Please draw the tube of the hydraulic cylinder that tilts the tool on a demolition robot. Working pressure is 16.5 MPa, the stroke 545 mm.

What goes into it, from the foot end: a base cap, 105 mm across where it meets the tube's end, enters 14 mm and is welded on for good. The piston is 90 mm in diameter and 48 mm long, and needs its full stroke above the cap. The gland then fills the last 48 mm. It seals with an O-ring near its inner end and screws in by M95 x 2 at its outer end; it has to come out for new seals.

Two oil ports with 16 mm spigots sit in line on one side, each 8 mm inside an end of the piston's space. The cylinder hangs between plates 150 mm apart. Fifty a year, outdoors.

Adding up the contents gives the length: 14 + 48 + 545 + 48 = 655 mm. Drawn S355 tube, 90 mm inside and 105 outside, needs honing in the bore, turning at both ends and two port holes. The 7.5 mm wall sees 16.5 x 90 / 15 = 99 MPa round the hoop.

The top 22 mm are threaded M95 x 2, with a 4 mm relief below. There the wall is down to 4.7 mm, but the gland's O-ring seals further in, so this part carries no oil pressure. It holds the gland, which the piston pushes with up to 105 kN at full stroke: over 1,480 mm2 that is 71 MPa. Below the relief a short taper leads the O-ring into the bore.

The port holes are 16 mm, at 22 and 599 mm from the foot. The piston goes in from the gland end, and its seal crosses the upper hole, whose inner edge would cut it if left sharp: that edge is rounded to 1 mm; smooth it before the piston goes in. The foot end has a bevel of 5 mm x 45° round its outside. A square end would leave no groove for the cap's weld, and that weld carries the same 105 kN; filled, the bevel gives 1,570 mm2 and 67 MPa. The lower port's boss, 34 mm across, starts where the bevel ends, so weld the cap first and dress its weld flush there.

The model, in CadQuery:

```python
"""Tilt cylinder barrel."""

import cadquery as cq

LEAD = 1  # lead-in chamfer
BORE = 90
TUBE = 105
STROKE = 545
CAP_SPIGOT = 14
CAP_BEVEL = 5  # groove for the cap's weld
PISTON_L = 48
GLAND_L = 60
GLAND_FLANGE = 12
GLAND_THREAD_L = 22
GLAND_THREAD_OVER = 5
RAM_RELIEF = 4
PORT_SPIGOT = 16
PORT_FROM_END = 8
PORT_EDGE_R = 1  # the piston's seal crosses the upper port hole as it goes in

barrel_length = CAP_SPIGOT + PISTON_L + STROKE + GLAND_L - GLAND_FLANGE
port_places = (CAP_SPIGOT + PORT_FROM_END, CAP_SPIGOT + PISTON_L + STROKE - PORT_FROM_END)

top, thread = barrel_length, BORE + GLAND_THREAD_OVER
relief = top - GLAND_THREAD_L

# (diameter, z) points of the half section
section = [
    (BORE, 0),
    (TUBE - 2 * CAP_BEVEL, 0),
    (TUBE, CAP_BEVEL),
    (TUBE, top),
    (thread + LEAD, top),
    (thread, top - LEAD / 2),
    (thread, relief),
    (thread + 0.6, relief),
    (thread + 0.6, relief - RAM_RELIEF),
    (BORE + 2, relief - RAM_RELIEF),
    (BORE, relief - RAM_RELIEF - 3),
]
# The turn starts opposite the ports, so that the edges of their holes stay whole.
tube = (
    cq.Workplane("XZ")
    .polyline([(-d / 2, z) for d, z in section])
    .close()
    .revolve(360, (0, 0), (0, 1))
)

# local x runs up the barrel
port_plane = cq.Plane(origin=(TUBE / 2 + 1, 0, 0), xDir=(0, 0, 1), normal=(1, 0, 0))
ports = (
    cq.Workplane(port_plane)
    .pushPoints([(z, 0) for z in port_places])
    .circle(PORT_SPIGOT / 2)
    .extrude(-TUBE / 4)
)
tube = tube.cut(ports)

upper = port_places[1]
tube = tube.edges(
    cq.selectors.BoxSelector(
        (BORE / 2 - 5, -PORT_SPIGOT / 2, upper - PORT_SPIGOT / 2),
        (BORE / 2 + 1, PORT_SPIGOT / 2, upper + PORT_SPIGOT / 2),
    )
).fillet(PORT_EDGE_R)

result = tube
```
